A ring is needed at the pressure end of a plunger's packings. It opens their lips so that water can press them against plunger and bore.

- Plunger: 18 mm, sliding through.
- Packing bore: 24 mm, ending at a shoulder where it narrows to 22 mm.
- Packings: 18 × 24 mm, V-shaped, 90° between the lips; the bottom of the open V lies on a 21 mm circle, 4.0 mm from the shoulder.
- Load: the packings' squeeze only; water at up to 241 bar surrounds the ring.
- Fresh water up to 60 °C.
- Three in each of 8,000 pumps a year.

Since water reaches all its sides, the ring carries little load and only has to keep its shape. Brass C360, turned and tumbled, does that without scoring plunger or bore.

Its ridge has two 45° flanks that match the V, centred on the 21 mm circle. The tip is cut to a 0.4 mm flat. A sharp edge would bear on the fold of the packing and could cut it.

The flat takes 0.2 mm off the ridge, so the ring is 3.8 mm long in a 4.0 mm space: its flanks touch the lips as its back meets the shoulder.

The 18.3 mm bore leaves 0.15 mm all round the plunger. The outside is 23.9 mm, so the ring slides in easily and still rests on the shoulder, which is only 1 mm wide.

CAD program (CadQuery, mm):

```python
"""Male adapter."""

import cadquery as cq

PLUNGER_D = 18
PLUNGER_BORE = ((30, 10.3), (24, 22), (22, 47))
SEAL_CASE_BORE = 18.3
VEE_R = (PLUNGER_D + PLUNGER_BORE[1][0]) / 4
ADAPTER_LENGTH, ADAPTER_LAND = 3.8, 0.4


def adapter_profile():
    """Its ridge spreads the lips of the first V-packing."""
    outer, bore = PLUNGER_BORE[1][0] / 2 - 0.05, SEAL_CASE_BORE / 2
    near, far = VEE_R - ADAPTER_LAND / 2, VEE_R + ADAPTER_LAND / 2
    return [
        (bore, ADAPTER_LENGTH),
        (bore, near - bore),
        (near, 0),
        (far, 0),
        (outer, outer - far),
        (outer, ADAPTER_LENGTH),
    ]


profile = adapter_profile()

result = cq.Workplane("XZ").polyline(profile).close().revolve(360, (0, 0, 0), (0, 1, 0))
```
